Cross wall for the chassis of a cart that carries a tall mast. The same wall is used 400 mm ahead of and behind the chassis' middle. Heights are from the ground, widths from the centre line.

- It joins the floor plate (top at 70 mm), the deck (underside at 402 mm) and the side plates (inner faces 928 mm apart).
- At the front place, two 10 mm webs meet it 255 mm to each side, from floor to deck. Each brings up to 4.5 kN down at its foot. Two more walls meet it at 360 mm.
- At the rear place, the same webs meet it only between 336 and 402 mm, lightly loaded.
- Cables cross it at many places between 226 and 348 mm height, out to 400 mm each side. They are laid after welding.
- Needed: 80 a year.

Cables cross nearly the whole width, so one long window suits better than many holes: plugs pass, and the wiring can change later. The wall is 10 mm S235, laser-cut, 928 × 332 mm, and welded in on all four edges.

The window is 838 × 150 mm, from 200 to 350 mm above the ground, with 30 mm corner radii so that neither cable nor weldment meets a sharp corner. It sits high because the load comes in low. The 130 mm strip under it takes the webs' feet. With 4.5 kN at 164 mm from the window's end, it sees 4,500 × 164/(10 × 130²/6) = 26 MPa, even without help from the floor.

Above the window, 52 mm remain to tie the deck and hold the tails of the webs. At each side 45 mm stay for the weld to the side plate.

The model, in build123d:

```python
"""Bulkhead."""

from build123d import *

CART_W = 940
DECK = 410
SKIRT = 50
SIDE_T, DECK_T, FLOOR_T, WALL_T = 6, 8, 20, 10
X, Y, Z = Vector(1, 0, 0), Vector(0, 1, 0), Vector(0, 0, 1)
CUT = Mode.SUBTRACT


def at(x=0, y=0, z=0, out=Z):
    """A place whose own z points along out."""
    return Plane((x, y, z), Y if abs(out.X) > 0.9 else X, out).location


def block(x0, x1, y0, y1, z0, z1, mode=Mode.ADD):
    with Locations(((x0 + x1) / 2, (y0 + y1) / 2, (z0 + z1) / 2)):
        Box(abs(x1 - x0), abs(y1 - y0), abs(z1 - z0), mode=mode)


def pad(places, length, width, height, radius, mode=Mode.ADD):
    """Rounded rectangles that rise from their places; a negative height sinks them."""
    with BuildSketch(*(Plane(place) for place in places)) as outline:
        RectangleRounded(length, width, radius)
    extrude(outline.sketch, height, mode=mode)


FLOOR_TOP = SKIRT + FLOOR_T
UNDER_DECK = DECK - DECK_T
INSIDE_W = CART_W / 2 - SIDE_T

with BuildPart() as wall:
    block(-WALL_T / 2, WALL_T / 2, -INSIDE_W, INSIDE_W, FLOOR_TOP, UNDER_DECK)
    pad([at(-WALL_T, 0, 275, X)], 2 * INSIDE_W - 90, 150, 2 * WALL_T, 30, CUT)

result = wall.part
```
